Piston for a 50 mm bore positioning cylinder, 3,000 a year, up to 1 m/s. Datum: its front face, on the rod's side.
- Rod: 20 mm across, with its shoulder at 2, then an M18 x 1 stub 13 long. Tightened to 20 N m without gripping the rod's chrome. A separate rod end, with spanner flats 17 mm apart, screws into the rod's front and is tightened by the same torque.
- A fixed 12.7 mm probe tube passes through the middle. A stack of ring magnets, 23 mm across and 10.9 long, rides round it without float, behind a 25 mm bore circlip 1.2 thick.
- A split plastic guide band, 8.8 wide with a 47 mm bore, runs on the barrel. Two half-ring magnets, 46.8 x 30 x 5, work switches outside.
- Double-acting seal, 50 x 41 x 2.6.
- The front face stops on an elastomer ring, 29 to 41 mm across. The rear end, at 30, stops on anodised aluminium. Blows reach 10 kN, and air pushes with up to 1,963 N.

Every feature but one is round, so the piston is turned from 6061-T6 bar. Aluminium keeps the moving mass low and leaves the magnets' fields alone.

The head is 49.4 mm across, so only band and seal touch the barrel. The half-ring magnets lie in a deeper groove under the band, which saves length and covers them. The seal has its own groove, 3 mm wide, behind.

The rod's stub ends at 15, so the recess for the magnet stack starts at 15.5. It is 23.2 mm across and 11.4 deep, which leaves 0.5 mm for adhesive and scatter before the circlip's groove.

That recess ends in a hub 36 mm across, whose end is the rear stop. Two flats 32 mm apart on the hub take a spanner. The joint can then be tightened between piston and rod end, with nothing clamped on the chrome.

The part in CadQuery (millimetres):

```python
"""Piston."""

import cadquery as cq

ROD_D = 20
LEAD = 0.5  # lead-in chamfer
EDGE = 0.3  # broken edge
PISTON_D, PISTON_HEAD_L, HUB_D, PISTON_L, PISTON_EDGE = 49.4, 22, 36, 30, 1
BAND_AT, BAND_GROOVE_W, BAND_GROOVE_D = 3, 9, 47
MAGNET_GROOVE_W, MAGNET_GROOVE_D = 5.2, 29.8  # under the band
PISTON_SEAL_AT, PISTON_SEAL_GROOVE_W, PISTON_SEAL_GROOVE_D = 15, 3, 41
ROD_SEAT_L, PISTON_THREAD = 2, 18
HUB_FLATS, HUB_FLATS_L = 32, 7  # 20 N m between these and the rod end's flats draws both threads up to 7 kN, with no grip on the chrome
ACTUATOR_AT, ACTUATOR_L, ACTUATOR_BORE_D = 15.5, 11.4, 23.2  # the magnets are bonded in, against the floor; the thickest stack leaves the circlip's groove free
CLIP_BORE_D, CLIP_GROOVE_D, CLIP_GROOVE_W = 25, 26.2, 1.3  # DIN 472
BAND_MIDDLE = BAND_AT + BAND_GROOVE_W / 2
CLIP_AT = ACTUATOR_AT + ACTUATOR_L


def half_section(points):
    """A closed sketch through the points, to be revolved."""
    return cq.Workplane("XY").polyline(points).close()


def groove(at, width, d_top, d_root):
    """Four points of a square groove in a half section; a negative width runs toward -X."""
    return [(at, d_top / 2), (at, d_root / 2), (at + width, d_root / 2), (at + width, d_top / 2)]


def spanner_flats(body, x, length, across, d):
    """Cuts two flats on a round of diameter d; a negative length runs toward -X."""
    sides = cq.Workplane("YZ", origin=(x, 0, 0)).rarray(1, across + d, 1, 2).rect(d, d).extrude(length)
    return body.cut(sides)


outside, hub = PISTON_D / 2, HUB_D / 2
band = groove(BAND_AT, BAND_GROOVE_W, PISTON_D, BAND_GROOVE_D)
piston = half_section([
    (0, ROD_D / 2 + EDGE), (0, outside - PISTON_EDGE), (PISTON_EDGE, outside),
    *band[:2], *groove(BAND_MIDDLE - MAGNET_GROOVE_W / 2, MAGNET_GROOVE_W, BAND_GROOVE_D, MAGNET_GROOVE_D), *band[2:],
    *groove(PISTON_SEAL_AT, PISTON_SEAL_GROOVE_W, PISTON_D, PISTON_SEAL_GROOVE_D),
    (PISTON_HEAD_L - LEAD, outside), (PISTON_HEAD_L, outside - LEAD), (PISTON_HEAD_L, hub), (PISTON_L - EDGE, hub), (PISTON_L, hub - EDGE),
    (PISTON_L, CLIP_BORE_D / 2 + EDGE), (PISTON_L - EDGE, CLIP_BORE_D / 2), *groove(CLIP_AT + CLIP_GROOVE_W, -CLIP_GROOVE_W, CLIP_BORE_D, CLIP_GROOVE_D)[:3],
    (CLIP_AT, ACTUATOR_BORE_D / 2 + EDGE), (CLIP_AT - EDGE, ACTUATOR_BORE_D / 2), (ACTUATOR_AT, ACTUATOR_BORE_D / 2),
    (ACTUATOR_AT, PISTON_THREAD / 2), (ROD_SEAT_L, PISTON_THREAD / 2), (ROD_SEAT_L, ROD_D / 2), (EDGE, ROD_D / 2),
]).revolve(360, (0, 0, 0), (1, 0, 0))
piston = spanner_flats(piston, PISTON_L, -HUB_FLATS_L, HUB_FLATS, HUB_D)

result = piston
```
